The fixed mast of a 300 kg server lifter has two uprights that guide a rising inner mast. Heights are from the upright's foot, depths inward from its outer face.

- Height 1,655 mm.
- A 104.5 mm diameter roller runs inside from 60 to 1,225 mm high, with 1.5 mm total play. It lies 7 to 25 mm deep, with a 3 mm chamfer on its outer edge to clear the channel's inside corner; a button on its axle ends 5.2 mm deep and needs 0.2 mm play.
- Two track rollers straddle a central rail at 1,630 mm. Their axles are 60.2 mm apart, on M10 screws from outside, with a little adjustment.
- A 70 × 36 mm side pad passes through at 1,570 mm. Its outside plate has holes at 76 × 48 mm for M5 screws.
- The inner mast's tie passes 60 mm deep; stay clear of it.
- The upright is welded into the lifter's frame: to a side web and a cross beam at its foot, and to a side panel up its rear. The frame is coated after welding.
- Worst load: 3.7 kN fore and aft at the track rollers, with the opposite force at the foot roller, 405 mm lower.
- Dry, indoors. 600 a year.

The roller needs two parallel tracks joined by a wall that carries the upper guides, so the upright is a channel. It is folded from 5 mm S235 sheet, laser-cut first so that every hole and the pad's window come with the blank.

The outside depth is 116 mm: 104.5 mm roller, 1.5 mm play and two 5 mm walls. The 5 mm web also puts its inner face 0.2 mm from the button. The flanges are 40 mm deep, so they cover the whole tread and stay 20 mm clear of the tie.

Below the foot roller the channel carries 3.7 kN × 405 mm = 1,500 N m. On about 28,000 mm³, with the bends' radii allowed for, that is 54 MPa.

The track-roller holes are 11 mm, so each M10 axle can be pushed up to the rail before it is clamped. The pad's window is 71 × 37 mm, with four M5 threads around it. The outside is powder-coated; the tracks are masked, since paint would wear off under the roller and alter the play.

The model, in CadQuery:

```python
"""Outer upright, lying down: y runs up it from the middle of its length, and z = 0 is its outer face.
GROUND, MAST_TOP, GUIDE_Z and PAD_Z are heights above the floor, which is 40 mm below the upright's foot."""

import cadquery as cq

CLEARANCE = {3: 3.4, 4: 4.5, 5: 5.5, 6: 6.6, 8: 9, 10: 11}  # holes for screws; tapped holes are drawn at the thread's size
GROUND = 40
MAST_TOP = 1695
OUTER_D, OUTER_W, OUTER_T = 116, 40, 5
RAIL_W = 20
GUIDE_Z = 1670
GUIDE_D = 40
PAD_Z = 1610
PAD = (70, 36, 10)
PAD_PLATE_HOLES = (76, 48)
GUIDE_X = (RAIL_W + GUIDE_D) / 2 + 0.1


def channel(t, length, depth, width):
    """A strip bent into a channel, open downwards, length long in y."""
    base = cq.Workplane("XY", origin=(0, 0, -width))
    outside = (
        base.box(depth, length, width, centered=(True, True, False))
        .edges("|Y and >Z")
        .fillet(2 * t)
    )
    inside = (
        base.box(depth - 2 * t, length, width - t, centered=(True, True, False))
        .edges("|Y and >Z")
        .fillet(t)
    )
    return outside.cut(inside)


middle = (MAST_TOP + GROUND) / 2
pad_window = (
    cq.Workplane("XY", origin=(0, PAD_Z - middle, 0))
    .placeSketch(cq.Sketch().rect(PAD[0] + 1, PAD[1] + 1).vertices().fillet(6))
    .extrude(-OUTER_T)
)
upright = (
    channel(OUTER_T, MAST_TOP - GROUND, OUTER_D, OUTER_W)
    .copyWorkplane(cq.Workplane("XY", origin=(0, GUIDE_Z - middle, 0)))
    .pushPoints([(-GUIDE_X, 0), (GUIDE_X, 0)])
    .circle(CLEARANCE[10] / 2)
    .cutBlind(-OUTER_T)
    .cut(pad_window)
    .copyWorkplane(cq.Workplane("XY", origin=(0, PAD_Z - middle, 0)))
    .rarray(*PAD_PLATE_HOLES, 2, 2)
    .circle(5 / 2)
    .cutBlind(-OUTER_T)
)

result = upright
```
